Design the shaft that joins a gearmotor to a driven wheel on a stair-climbing robot and takes the wheel's shocks. Positions run outward from the inner bearing's inboard face.

- Gearbox shaft: 14 mm, ending at 24, with a 5 x 5 key from -3.5 to 21.5. The gearbox's pilot ends at -8.
- Two bearings, 25 bore and 12 wide, start at 0 and 32, with a loose spacer between them.
- A seal sleeve, 25 bore, fills 44 to 55.
- The wheel hub has a 20 mm bore from 55 to 76, with a keyway 6 wide and 2.8 deep. It must be held endways and come off with hand keys.
- A fixed bore of 42 mm surrounds the inboard end.
- Loads: 40 N m peak, and 957 N at the wheel's middle, at 67.
- Wet floors and grit outside the seal. 160 a year.

Bending peaks at the outer bearing, whose middle is at 38: 957 N x 29 mm = 28 N m, or 18 MPa on a solid 25 mm section. Torsion is highest on the 20 mm hub seat: 26 MPa round the end thread, before the keyway's notch. These are small for 42CrMo4, which also stands the repeated shocks and the pressure on the keys.

It is turned in two chuckings. A 30 mm collar gives the inner bearing its shoulder. The socket for the gearbox shaft is 35 deep and leaves 2.9 mm of wall at its keyway's corners. That keyway is slotted, so a 6 mm cross hole lets the tool run out; it opens between the bearings, under the spacer.

The bearing seat is 25.01 for a light press. The hub seat is 19.98, so the wheel slides off. The axle ends 0.5 mm short of the hub's bore, so a washer under an M8 end screw clamps the hub and not the axle.

The part in CadQuery (millimetres):

```python
"""Axle. The inner bearing sits against its shoulder at z = 0."""

import cadquery as cq

HUB_BORE = 20
HUB_SEAT_L = 21
BEARING_BORE = 25
BEARING_W = 12
SEAT_K6, SEAT_G6 = BEARING_BORE + 0.01, HUB_BORE - 0.02
BEARING_SPREAD = 32
SLEEVE_L = 11
GEAR_SHAFT_D = 14
GEAR_KEY = 5
COLLAR_D, COLLAR_L, SOCKET_DEPTH, SOCKET_KEY_L, SOCKET_RELIEF_D = 30, 7, 35, 31, 6  # the axle's collar, and its socket for the gearbox shaft
KEY_W = 6
KEY_L = 20
KEY_DEPTH = 3.5
SOCKET_KEY_DEPTH = 2.3
AXLE_L = BEARING_SPREAD + BEARING_W + SLEEVE_L + HUB_SEAT_L - 0.5
LEAD_IN = 0.5
END_THREAD = 15
PITCH = {3: 0.5, 4: 0.7, 5: 0.8, 6: 1, 8: 1.25}
TAP_DRILL = {3: 2.5, 4: 3.3, 5: 4.2, 6: 5, 8: 6.8}

AXLE_SEAT_L = BEARING_SPREAD + BEARING_W + SLEEVE_L
KEY_Z = AXLE_SEAT_L + 0.3 + KEY_L / 2

collar = (
    cq.Workplane("XY", origin=(0, 0, -COLLAR_L))
    .circle(COLLAR_D / 2)
    .extrude(COLLAR_L)
    .edges("%CIRCLE")
    .chamfer(LEAD_IN)
)
bearing_seat = (
    cq.Workplane("XY")
    .circle(SEAT_K6 / 2)
    .extrude(AXLE_SEAT_L - 0.5)
    .faces(">Z")
    .edges()
    .chamfer(LEAD_IN)
)
hub_seat = (
    cq.Workplane("XY")
    .circle(SEAT_G6 / 2)
    .extrude(AXLE_L)
    .faces(">Z")
    .edges()
    .chamfer(LEAD_IN)
)
axle = collar.union(bearing_seat).union(hub_seat)

axle = axle.faces("<Z").workplane(origin=(0, 0, 0)).hole(GEAR_SHAFT_D, SOCKET_DEPTH)
axle = axle.faces("<Z").edges(cq.selectors.RadiusNthSelector(0)).chamfer(LEAD_IN)

socket_keyway = cq.Workplane("XY", origin=(0, 0, -COLLAR_L)).box(
    GEAR_SHAFT_D / 2 + SOCKET_KEY_DEPTH, GEAR_KEY, SOCKET_KEY_L, centered=(False, True, False)
)
# the keyway's tool runs out here
socket_relief = (
    cq.Workplane("YZ", origin=(0, 0, SOCKET_KEY_L - COLLAR_L))
    .circle(SOCKET_RELIEF_D / 2)
    .extrude(COLLAR_D / 2)
)
hub_keyway = (
    cq.Workplane("YZ", origin=(HUB_BORE / 2 - KEY_DEPTH, 0, AXLE_L))
    .slot2D(2 * (AXLE_L - KEY_Z) + KEY_L, KEY_W, 90)
    .extrude(KEY_W)
)
axle = axle.cut(socket_keyway).cut(socket_relief).cut(hub_keyway)

# A blind thread, drilled three pitches deeper.
result = (
    axle.faces(">Z")
    .workplane(origin=(0, 0, AXLE_L))
    .cboreHole(TAP_DRILL[8], 8, END_THREAD, END_THREAD + 3 * PITCH[8])
)
```
